At the rear of each side of a stacker's steel skirt, this piece continues the skirt and fixes it to the chassis; 400 a year, with one part for both sides if possible. Along the truck, from the skirt's front: the 3 mm skirt ends at 226 mm and spans 30 to 273 mm above the floor, and the rear flange of the side panel above it starts at 299. An M6 thread in the chassis faces outward at 281 mm, 83 mm high, with its face 0.3 mm inside the skirt. A safety scanner's slot runs on out of the skirt to 256 mm; its floor is at 66 mm, and its roof falls from 126 to 121. An amber light 18 mm high, centred at 238 mm, ends at 240. If the bumper is pushed with the full drive force, 0.7 kN comes through here.

The post must look like part of the skirt, so it has the same thickness: 3 mm S355, butt-welded on and ground flush, then powder-coated with it. It is 73 mm long and 243 high, and fills the side up to the side panel's rear flange.

Two notches in its front edge carry on the skirt's openings. The scanner's is 30 mm deep, with a sloping roof, so the beam is not cut off. The light's is 14 mm deep with a rounded end. Behind the deeper notch 43 mm of steel is left. With 0.7 kN at the post's foot, 53 mm below the screw, it bends to about 40 MPa.

One 6.6 mm hole takes the M6 screw and allows for small welding errors. The piece is flat and has no bends or countersinks, so the same blank serves left and right.

The model, in CadQuery:

```python
"""Skirt post."""

import cadquery as cq

HALF, DEPTH = 423, 299  # half width under the side panels; their back
SKIRT_T, SKIRT_Z, SKIRT_TOP = 3, 30, 273
POST_Y = 226
AMBER_Y = 240
AMBER_Z = 238
AMBER_H = 18
SLOT_Y = 255
SILL_Z = 66
FOOT_T = 20
SKIRT_SCREW_Y = 281
LEG_Z = 18
LEG_H = 55
LEG_TOP = LEG_Z + LEG_H

# the post's inner face; a sketch's x and y are the vehicle's y and z
inner = cq.Plane.named("YZ", origin=(HALF - SKIRT_T, 0, 0))


def amber_window():
    """The amber light's window, its rounded end cut off level above and below."""
    band = cq.Workplane(inner).center(AMBER_Y - 20, AMBER_Z).rect(40, AMBER_H).extrude(SKIRT_T)
    return (
        cq.Workplane(inner)
        .center(AMBER_Y - 20, AMBER_Z)
        .rect(40, AMBER_H + 2)
        .extrude(SKIRT_T)
        .edges("|X and >Y")
        .fillet(AMBER_H / 2)
        .intersect(band)
    )


def beam_slot():
    """The end of the beam slot."""
    return (
        cq.Workplane(inner)
        .polyline([(130, SILL_Z), (SLOT_Y + 1, SILL_Z), (SLOT_Y + 1, 121), (130, 143)])
        .close()
        .extrude(SKIRT_T)
    )


screw_hole = (
    cq.Workplane(inner)
    .center(SKIRT_SCREW_Y, LEG_TOP + FOOT_T / 2)
    .circle(6.6 / 2)
    .extrude(SKIRT_T)
)

post = (
    cq.Workplane("XY")
    .box(SKIRT_T, DEPTH - POST_Y, SKIRT_TOP - SKIRT_Z, centered=False)
    .translate((HALF - SKIRT_T, POST_Y, SKIRT_Z))
    .cut(beam_slot())
    .cut(amber_window())
    .cut(screw_hole)
)

result = post
```
